The folding lift of a sewer crawler turns on steel pins of 7.95 mm, and each needs a bearing in a 10 mm hole through a 4 mm aluminium plate. The next moving plate is 1 mm away on one side, and the two must not rub; the narrowest plate is 17 mm wide. A bearing swings through up to 110 degrees, slowly, carries about 120 N in use and 1,000 N when someone leans on the raised camera, and gets water and grit but never grease. The lifts take 600 of them a year.

Running wet and without grease points to a plastic, and acetal hardly swells in water. I turn the bush from rod and ream it.

The sleeve is as long as the plate is thick, 4 mm, and 10.05 mm outside, so it presses into the hole; a tapered nose of 9.5 mm starts it. Pressing closes the bore by about 0.05 mm, so I ream it to 8.1 mm. That leaves 0.1 mm of play on the pin.

A flange 14 mm across and 0.9 mm thick fills the gap between the plates with 0.1 mm to spare. It keeps them apart, and the next plate keeps the bush from creeping out. The worst load is 1,000 N over the 8 × 4 mm that the plate backs, or 31 MPa, about half of acetal's yield of 65 MPa.

The part in OpenSCAD (millimetres):

```openscad
// Pivot bush.

$fn = 96;

ARM_T = 4;
OUTER_Y = 40;
RAIL_Y = 45;
BUSH_D = 10;
BUSH_BORE = 8.1;

// A body of revolution about z through [diameter, z].
module turned(profile) {
    rotate_extrude()
        polygon([for (p = profile) [p[0] / 2, p[1]]]);
}

// Its flange is shut in between two plates. The bore closes by 0.05 as it is pressed in.
module flanged_bush(flange) {
    turned([
        [BUSH_BORE, -ARM_T],
        [BUSH_D - 0.5, -ARM_T],
        [BUSH_D + 0.05, 0.4 - ARM_T],
        [BUSH_D + 0.05, 0],
        [14, 0],
        [14, flange],
        [BUSH_BORE, flange]
    ]);
}

module pivot_bush() {
    flanged_bush(RAIL_Y - OUTER_Y - ARM_T - 0.1);
}

pivot_bush();
```
